A camera head turns endlessly about this fixed, upright spindle, in rain and dust. Heights are from its foot, which sits in a 60 mm bore, 9 mm deep, on four M4 screws from below on a 36 mm circle, reaching 6 mm in; the turning floor begins at 12.2 mm with a 30 mm shaft seal, 4 mm wide, followed by two bearings of 25 mm bore at 16.7 to 23.7 and 34.2 to 41.2 mm, with a spacer and a shim between their inner rings, and a worm wheel of 25 mm bore whose hub ends at 64.2 mm, with an M5 cross screw at 58.2. An M25 × 1.5 nut, 7 mm thick, clamps the stack; a 12.5 mm slip ring hangs in from the top on two M2 screws 19 mm apart, and its 12.9 mm socket goes down the bore ahead of it. The turning mass is 6.7 kg, centred at 104 mm, with 3 g shocks; 100 a year.

Everything is round and concentric, so it is turned from 6061-T6 bar. Hard anodising gives the seal a land that greased rubber won't soon wear.

The flange is 11.2 mm thick and runs 1 mm under the turning floor. Its M4 threads are blind, 7.5 mm deep, so none leads water past the seal. A groove round it takes a 1.5 mm O-ring, squeezed by 20% in the base's bore.

The 30 mm land ends in a shoulder at 16.7 mm. Against it the nut clamps bearings and wheel; the cross screw then only has to carry torque. A relief 2.5 mm wide lets the thread run out.

The 13 mm bore passes slip ring and socket. A 3 g shock gives 197 N × 87.3 mm = 17 N m at the shoulder, which is 12 MPa in the remaining tube.

The model, in CadQuery:

```python
"""Pan spindle. Fixed to the base; the box turns on it, and the slip ring hangs in its bore. The seal runs on a hard-anodised land.
A nut on its threaded end clamps the wheel, both inner rings, the spacer and the shim."""

import cadquery as cq

PITCH = {2: 0.4, 3: 0.5, 4: 0.7, 5: 0.8, 6: 1, 8: 1.25, 12: 1.75, 25: 1.5}  # ISO 261 threads
GAUGE_10 = 3.42
SEAL_T = 1

DECK_Z = 420
PEDESTAL_H = 127
MAST_PLATE_T = GAUGE_10
SPACER_GAP = 26
SPACER_Z = DECK_Z + PEDESTAL_H
BASE_Z = SPACER_Z + 2 * MAST_PLATE_T + SPACER_GAP + SEAL_T
BASE_SEAT = 65
FLOOR_UNDER = 658
BOX_FLOOR_T = 13
HEAD_BEARING = (25, 37, 7)
HEAD_SEAL, BEARING_SUNK, RUN_GAP = (30, 37, 4), 4.5, 1  # a greased lip seal lies under the lower bearing, and the fixed flange lies a running gap below it
PAN_NUT, PAN_RELIEF = (38, 32, 7), (22.7, 2.5)  # DIN 981 KM5: across, its face, thick; the root and the width of its thread's run-out
SPINDLE_FLANGE = 60
SPINDLE_BORE = 13
SPINDLE_PCD = 36
SPINDLE_TAP = 7.5
SPINDLE_GROOVE = (57.6, 2, 4)
GEAR_W = 10
GEAR_HUB_L = 12
GEAR_RISE = 22
SLIP_RING_SCREWS = [(0, -9.5), (0, 9.5)]
PAN_GEAR_Z = FLOOR_UNDER + BOX_FLOOR_T + GEAR_RISE
SPINDLE_Z = BASE_Z + BASE_SEAT
SPINDLE_END = PAN_GEAR_Z + GEAR_W / 2 + GEAR_HUB_L + PAN_NUT[2]


def top(z):
    return cq.Workplane("XY", origin=(0, 0, z))


def under(z):
    return cq.Workplane(cq.Plane((0, 0, z), (1, 0, 0), (0, 0, -1)))


floor, end, seat = FLOOR_UNDER - SPINDLE_Z, SPINDLE_END - SPINDLE_Z, HEAD_BEARING[0] - 0.01
hub, (neck, run_out) = end - PAN_NUT[2], PAN_RELIEF
flange, (root, low, high) = SPINDLE_FLANGE - 0.05, SPINDLE_GROOVE
flange_top, shoulder = floor - RUN_GAP, floor + BEARING_SUNK

spindle = (
    cq.Workplane("XZ")
    .polyline([
        (SPINDLE_BORE / 2, 0.5), (SPINDLE_BORE / 2 + 0.5, 0),
        (flange / 2 - 0.5, 0), (flange / 2, 0.5),
        (flange / 2, low), (root / 2, low), (root / 2, high), (flange / 2, high),
        (flange / 2, flange_top - 0.3), (flange / 2 - 0.3, flange_top),
        (HEAD_SEAL[0] / 2, flange_top),
        (HEAD_SEAL[0] / 2, shoulder - 0.8), (HEAD_SEAL[0] / 2 - 0.8, shoulder),
        (seat / 2, shoulder), (seat / 2, hub - run_out),
        (neck / 2, hub - run_out), (neck / 2, hub), (seat / 2, hub),
        (seat / 2, end - 1), (seat / 2 - 1, end),
        (SPINDLE_BORE / 2 + 0.3, end), (SPINDLE_BORE / 2, end - 0.3),
    ])
    .close()
    .revolve(360, (0, 0, 0), (0, 1, 0))
)

# Blind threads, with the tap drill's hole beyond them.
spindle = (
    spindle.copyWorkplane(under(0))
    .polarArray(SPINDLE_PCD / 2, 45, 360, 4)
    .hole(4, SPINDLE_TAP)
    .polarArray(SPINDLE_PCD / 2, 45, 360, 4)
    .hole(4 - PITCH[4], SPINDLE_TAP + 2.5 * PITCH[4])
)
spindle = (
    spindle.copyWorkplane(top(end))
    .pushPoints(SLIP_RING_SCREWS)
    .hole(2, 5)
    .pushPoints(SLIP_RING_SCREWS)
    .hole(2 - PITCH[2], 5 + 2.5 * PITCH[2])
)
spindle = (
    spindle.copyWorkplane(cq.Workplane("YZ", origin=(seat / 2, 0, hub - GEAR_HUB_L / 2)))
    .pushPoints([(0, 0)])
    .hole(5, seat / 2)
)

result = spindle
```
